This is the top deck of a drone's hub; we need 20 a year. It closes the hub over six arm tubes and carries the electronics, outdoors in dry weather.

Measured from the hub's centre: the arms lie at 30, 90, 150 degrees and onward, under clamps at radii 60 and 95 mm. M3 bolts go down through the deck 13 mm either side of each arm's line. Each arm lifts with 26 N at radius 450; a landing pushes up with 93 N at 433.

A hexagonal power board, 84 mm across flats, lies below the deck and must come out upward with the hub still bolted. Above, a 60 g flight controller floats on four rubber balls with 7 mm necks at (±31, ±54). A mast needs two M3 threads at radius 88, direction 60 degrees, 12 mm either side. An 8 mm panel switch goes at (88, -14). Small radios, up to 40 x 40 mm, are taped down at about radius 87 in the directions 120, 180 and 240 degrees. A 26 x 44 mm telemetry radio is taped down at (66, -84), partly over the deck's edge, and a 22 mm buzzer at (88, 14).

A flat deck with holes is a laser job: 1.9 mm 6061-T6 sheet, tumbled and anodised. The two mast holes take pressed-in nuts and the switch hole takes a panel part, so those three are drilled to size. The 24 bolt holes are 3.4 mm, for easy alignment over six arms.

The central opening is a hexagon 90 mm across flats, 3 mm clear of the board on each side. It is turned the same way as the board, so the ring around it stays as wide as possible. The balls at y = ±54 still have almost 8 mm of metal between their holes and the opening.

The outline is 204 mm across flats, with a flat square to each arm, which leaves metal outside the clamps at radius 95. A 22 x 14 mm slot between each arm's clamps saves weight. The areas between the arms have no windows, because the radios are taped there.

The model, in build123d:

```python
"""Upper plate."""

import math
from build123d import *

SHEET = 1.9
CLEAR_M3 = 3.4
CLINCH_HOLE = 4.2
ARM_ANGLES = [30 + 60 * k for k in range(6)]
CLAMP_BOLT = 13
HUB_FLAT, HUB_CORNER, HUB_CLAMPS = 102, 111, (60, 95)
HUB_SLOT = (77.5, 22, 14)
HUB_EYE = 45
HUB_BOLTS = [(r, s * CLAMP_BOLT) for r in HUB_CLAMPS for s in (-1, 1)]
DAMPERS = [(x, y) for x in (-31, 31) for y in (-54, 54)]
DAMPER_NECK = 7
MAST_R = 88
MAST_ANGLE = 60
MAST_SCREWS = 12
SWITCH_AT = (88, -14)
SWITCH_D = 8


def polar(r, angle):
    return r * math.cos(math.radians(angle)), r * math.sin(math.radians(angle))


def turned(point, angle):
    x, y = polar(point[0], angle)
    u, v = polar(point[1], angle + 90)
    return x + u, y + v


MAST_HOLES = [turned((MAST_R, s * MAST_SCREWS), MAST_ANGLE) for s in (-1, 1)]
ALL_HUB_BOLTS = [turned(p, a) for a in ARM_ANGLES for p in HUB_BOLTS]


def hub_outline():
    with BuildSketch() as outline:
        RegularPolygon(HUB_FLAT, 6, major_radius=False)
        RegularPolygon(HUB_CORNER, 6, major_radius=False, rotation=30, mode=Mode.INTERSECT)
        fillet(outline.vertices(), 8)
        with PolarLocations(HUB_SLOT[0], 6, ARM_ANGLES[0]):
            SlotOverall(*HUB_SLOT[1:], mode=Mode.SUBTRACT)
    return outline.sketch


with BuildSketch() as eye:
    RegularPolygon(HUB_EYE, 6, major_radius=False)
    fillet(eye.vertices(), 7)
with BuildPart() as plate:
    with BuildSketch():
        add(hub_outline())
        add(eye.sketch, mode=Mode.SUBTRACT)
        with Locations(*ALL_HUB_BOLTS):
            Circle(CLEAR_M3 / 2, mode=Mode.SUBTRACT)
        with Locations(*DAMPERS):
            Circle(DAMPER_NECK / 2, mode=Mode.SUBTRACT)
        with Locations(*MAST_HOLES):
            Circle(CLINCH_HOLE / 2, mode=Mode.SUBTRACT)
        with Locations(SWITCH_AT):
            Circle(SWITCH_D / 2, mode=Mode.SUBTRACT)
    extrude(amount=SHEET)

result = plate.part
```
